The head of a table tennis robot pans on a hollow axle, through which 40.6 mm balls rise. Datum: lower face of the lower bearing, z up along the axis.

- Bearings: 50 mm bore, 7 mm wide, at z 0 and z 29. The axle must go in by hand from above and then be held both ways.
- Below, a fixed tube with a 43 mm bore ends at z -7.
- An acetal gear, 8 mm wide with a 50.93 mm bore, sits at z 37 to 45 and is pressed on from above.
- The neck's split socket, 50 mm bore, clamps from z 45.2 to 70.3. Inside it a rib of 47.6 mm bore lies between z 52.1 and 55.4.
- Load: 14 N at 68 mm from the axis, and 4.4 N m of torque.
- 3,000 a year.

Between a 40.6 mm ball and a 50 mm bearing there is little room for a wall. Keeping the 43 mm bore of the tube below leaves 3.5 mm, and 2 mm under the grooves. Aluminium 6061-T6 carries that easily. Turned from tube in one chucking, all the seats run true to each other.

The bearing seats are 49.98 mm, so the axle slips in by hand. A 53.5 mm collar, 1 mm high, stands on the upper bearing's inner ring, and a standard 50 x 2 circlip below the lower bearing closes the stack. Its groove ends exactly at z 0.

The gear seat above the collar is 51 mm, for a press fit, with a 1 mm lead at the top, and is knurled for the torque. A wider groove from z 52 to 55.5 takes the socket's rib, so the neck cannot lift off even if its clamp loosens. The axle runs from z -6, 1 mm clear of the fixed tube, to z 70.

CAD program (CadQuery, mm):

```python
"""Pan spigot. The hollow axle of the neck, which the balls pass through. The datum, the lower bearing's lower face, lies at z 338 here."""

import cadquery as cq

BORE = 43  # ball way
RISER_TOP = 331
GEAR_WIDTH = 8
PINION_Z = 11
DECK_TOP = 364
BEARING_BORE = 50
BEARING_WIDTH = 7
BEARING_Z = (338, 367)
PAN_GEAR_Z = DECK_TOP + PINION_Z
SPIGOT, SPIGOT_END, SPIGOT_TOP, SPIGOT_CHAMFER = BEARING_BORE - 0.02, RISER_TOP + 1, 408, 0.8  # g6: the load turns with the neck, so it slips into the inner rings by hand
COLLAR, COLLAR_Z, GEAR_SEAT, GEAR_LEAD = 53.5, BEARING_Z[1] + BEARING_WIDTH, 51, 1  # the collar stands on the upper inner ring; the pan gear is pressed onto the knurled seat above it
GROOVE, CIRCLIP_GROOVE, YOKE_GROOVE = 47, (BEARING_Z[0] - 2.15, BEARING_Z[0]), (390, 393.5)  # DIN 471 50 x 2, and a wider one for the yoke's rib


r, bore, chamfer, seat, top = SPIGOT / 2, BORE / 2, SPIGOT_CHAMFER, GEAR_SEAT / 2, PAN_GEAR_Z + GEAR_WIDTH
groove = lambda low, high: [(r, low), (GROOVE / 2, low), (GROOVE / 2, high), (r, high)]
shoulders = [(r, COLLAR_Z), (COLLAR / 2, COLLAR_Z), (COLLAR / 2, PAN_GEAR_Z), (seat, PAN_GEAR_Z), (seat, top - GEAR_LEAD), (r, top)]
profile = [(bore, SPIGOT_END + chamfer), (bore + chamfer, SPIGOT_END), (r - chamfer, SPIGOT_END), (r, SPIGOT_END + chamfer), *groove(*CIRCLIP_GROOVE), *shoulders, *groove(*YOKE_GROOVE),
           (r, SPIGOT_TOP - chamfer), (r - chamfer, SPIGOT_TOP), (bore, SPIGOT_TOP)]

result = cq.Workplane("XZ").polyline(profile).close().revolve(360, (0, 0, 0), (0, 1, 0))
```
